To reach a sensor's wires, fitters open a small pocket in the side of a gripper's round body. The pocket needs a lid.

- The body is 125 mm in diameter. A flat recess for the lid, 22 × 36 mm with 3.2 mm corners, lies 59.5 mm from the body's axis.
- From the recess's centre, the pocket opening measures 13 × 19 mm, the longer side upright.
- Round it is a seat 22 × 25 mm and 0.8 mm deep, holding a 1 mm rubber gasket.
- M2.5 threads lie at (6.5, 14.2) and (−6.5, −14.2).
- The lid must not stand out beyond the round body.
- It must keep out dust and coolant spray (IP64), and come off with a small key.

Three hundred are needed a year.

The curve of the body limits the thickness. A lid 21.6 mm wide and 2 mm thick has its outer corners at √(61.5² + 10.8²) = 62.4 mm from the axis, just inside the 62.5 mm surface. A 2.5 mm sheet would stand proud.

So it is 2 mm aluminium 5052, laser-cut to 21.6 × 35.6 mm with 3 mm corners, then anodised against coolant. That leaves 0.2 mm all round in the recess.

Above and below the gasket the lid lands directly on the body. This fixes the squeeze at 0.2 mm, a fifth of the rubber's thickness, however hard the screws are turned. The two screws sit at opposite corners, outside the gasket, so they need no seals of their own. Their 3 mm holes are countersunk to 5.6 mm to keep the heads within the lid.

The model, in FreeCAD:

```python
"""Access cover."""

import FreeCAD as App
import Part
from FreeCAD import Vector

FIT = 0.2
ACCESS_COVER = (22, 36, 3.2)
ACCESS_T = 2
ACCESS_SCREWS = ((6.5, 14.2), (-6.5, -14.2))
DOWN = Vector(0, 0, -1)


def rounded(size, less=0):
    """A rectangle (width, height, corner radius), made smaller all round by less."""
    x, y, r = size[0] / 2 - less, size[1] / 2 - less, size[2] - less
    up = Vector(0, 0, 1)
    return Part.Face(Part.Wire([
        Part.makeLine(Vector(-x + r, -y, 0), Vector(x - r, -y, 0)),
        Part.makeCircle(r, Vector(x - r, -y + r, 0), up, 270, 360),
        Part.makeLine(Vector(x, -y + r, 0), Vector(x, y - r, 0)),
        Part.makeCircle(r, Vector(x - r, y - r, 0), up, 0, 90),
        Part.makeLine(Vector(x - r, y, 0), Vector(-x + r, y, 0)),
        Part.makeCircle(r, Vector(-x + r, y - r, 0), up, 90, 180),
        Part.makeLine(Vector(-x, y - r, 0), Vector(-x, -y + r, 0)),
        Part.makeCircle(r, Vector(-x + r, -y + r, 0), up, 180, 270),
    ]))


def through(points, thickness, d, countersink):
    holes = []
    for x, y in points:
        at = Vector(x, y, thickness)
        mouth = d / 2
        sink = countersink / 2
        holes.append(Part.makeCylinder(mouth, thickness, at, DOWN))
        holes.append(Part.makeCone(sink, mouth, sink - mouth, at, DOWN))
    return holes


outline = rounded(ACCESS_COVER, FIT)
thickness = ACCESS_T
holes = through(ACCESS_SCREWS, ACCESS_T, 3, countersink=5.6)

piece = outline.extrude(Vector(0, 0, thickness))
for hole in holes:
    piece = piece.cut(hole)

result = piece.removeSplitter()
Part.show(result)
```
